A milling arm's column turns above a fixed base, with hoses rolling in the space between; this part helps to close that space against wet grit and has to come off while the arm stands. Heights count from the base's machined seat: a 765 mm spigot rises 23 mm and has six radial M6 threads 13 mm up, at 30° and every 60° after; the column's underside is at 207 mm, and a 672 mm ring hangs from it to 177 mm and turns with it; the hoses sweep out to a radius of 363 mm at a height of 137 mm. It carries its own weight and the odd knock, and 400 are needed a year, two to an arm.

A closed ring couldn't come off under a standing column, so each piece is half a ring. Both halves come from one spinning in 2 mm DC01, which is drilled, slit and powder coated.

- The skirt is 770 mm outside and 766 mm inside, 0.5 mm clear of the spigot all round. Three 6.6 mm holes, 12 mm above its edge, take the screws and hold it 1 mm off the seat.
- The wall leans in from 770 to 728 mm. It stays about 7 mm clear of the hoses.
- A lip turns inward to a 684 mm opening and stiffens the top edge. It ends 6 mm below the column and about 6 mm outside the turning ring.
- Each half stops 3 mm short of the middle. The two 6 mm slots make it easy to fit but let some spray in, so the base has to drain.

CAD program (build123d, mm):

```python
"""Guard ring. One of two halves, which come off sideways. Drawn upside down: the lip's outer face is z = 0, and the skirt's edge, 1 mm above the base's seat, is z = 200."""

import math
from dataclasses import dataclass
from types import SimpleNamespace as Sizes
from build123d import *

X, Y, Z = Vector(1, 0, 0), Vector(0, 1, 0), Vector(0, 0, 1)
PITCH = {3: 0.5, 4: 0.7, 5: 0.8, 6: 1, 8: 1.25, 10: 1.5, 12: 1.75, 16: 2}  # ISO 261 coarse
CLEAR = {3: 3.4, 4: 4.5, 5: 5.5, 6: 6.6, 8: 9, 10: 11, 12: 13.5, 16: 17.5}  # ISO 273 medium
DRILL_POINT = 140
CENTRE = ((0, 0),)


def facing(way, x=0, y=0, z=0):
    """The plane through a point that looks along an axis."""
    return Plane((x, y, z), x_dir=Z if abs(way.X) > 0.5 else X, z_dir=way)


def radial(angle, radius, z):
    """The plane that looks outward from the Z axis."""
    way = X.rotate(Axis.Z, angle)
    return Plane(way * radius + Z * z, x_dir=Z, z_dir=way)


def turned(outline, plane=Plane.XY):
    """The outline (radius, z) revolved about the plane's normal."""
    with BuildPart() as part:
        with BuildSketch(Plane(plane.origin, x_dir=plane.x_dir, z_dir=-plane.y_dir)):
            Polygon(*outline, align=None)
        revolve(axis=Axis(plane.origin, plane.z_dir))
    return part.part


@dataclass
class Holes:
    """Holes into a face, which is the plane. kind: drill, ream or tap; sink: a counterbore (diameter, depth); way: drilled on past the thread."""

    plane: Plane
    points: list
    d: float
    depth: float
    kind: str = "drill"
    through: bool = False
    sink: tuple = None
    fine: float = None
    way: float = 0

    @property
    def pitch(self):
        return self.fine or PITCH[self.d]

    @property
    def drill_d(self):
        return round(self.d - (self.pitch if self.kind == "tap" else 0.3 if self.kind == "ream" else 0), 2)

    @property
    def drill_depth(self):
        return self.depth + self.way + (0 if self.through or self.kind == "drill" else 2 * self.pitch if self.kind == "tap" else 1)

    def places(self, lift=0):
        """Where a screw's head bears."""
        return [self.plane.location * Pos(x, y, lift - (self.sink[1] if self.sink else 0)) for x, y in self.points]

    def cutters(self):
        r, core = self.d / 2, self.drill_d / 2
        mouth = [(self.sink[0] / 2, 1), (self.sink[0] / 2, -self.sink[1]), (r, -self.sink[1])] if self.sink else [(r, 1)]
        pilot = [(core, -self.depth), (core, -self.drill_depth)] if self.drill_depth > self.depth else []
        point = 0 if self.through or self.drill_d > 25 else core / math.tan(math.radians(DRILL_POINT / 2))
        tool = turned([(0, 1), *mouth, (r, -self.depth), *pilot, (0, -self.drill_depth - point)])
        return [self.plane.location * Pos(x, y) * tool for x, y in self.points]

    def threads(self):
        ends = lambda x, y, z: list(self.plane.from_local_coords((x, y, z)))
        return [{"male": False, "d": self.d, "pitch": self.pitch, "from": ends(x, y, 0), "to": ends(x, y, -self.depth)} for x, y in self.points]


def machine(features):
    """Cuts the named features from the part that is being built."""
    for feature in features.values():
        add(feature.cutters(), mode=Mode.SUBTRACT)


GUARD = Sizes(d=770, top_d=728, hole_d=684, height=200, lift=1, seam=6, skirt=30, sheet=2, bend=9, screw_z=12, angles=range(30, 360, 60))


def spun_outline(size, inset):
    """The line (radius, z) of a spun cone from its axis to its skirt, inset from the outer skin; the closed end is z = 0."""
    slant = math.atan2((size.d - size.top_d) / 2, size.height - size.skirt)
    corners = [(0, inset), (size.top_d / 2 - inset * math.tan(math.pi / 4 - slant / 2), inset), (size.d / 2 - inset, size.height - size.skirt + inset * math.tan(slant / 2)), (size.d / 2 - inset, size.height)]
    with BuildLine() as line:
        FilletPolyline(*corners, radius=size.bend + size.sheet - inset)
    return line.wire()


def spun_cone(size):
    outer, inner = spun_outline(size, 0), spun_outline(size, size.sheet)
    with BuildPart() as cone:
        with BuildSketch(Plane.XZ):
            with BuildLine():
                add([outer, inner])
                Line(outer @ 0, inner @ 0)
                Line(outer @ 1, inner @ 1)
            make_face()
        revolve(axis=Axis.Z)
        Cylinder(size.hole_d / 2, 4 * size.sheet, mode=Mode.SUBTRACT)
        machine(skirt_holes(size))
    return cone.part


def skirt_holes(size):
    return {f"screw hole {a}": Holes(radial(a, size.d / 2, size.height - size.screw_z), CENTRE, CLEAR[6], size.sheet + 1, through=True) for a in size.angles}


def point(frame, x=0, y=0, z=0):
    return list((frame * Pos(x, y, z)).position)


with BuildPart() as half:
    add(spun_cone(GUARD))
    split(bisect_by=facing(Y, y=GUARD.seam / 2))

result = half.part
```
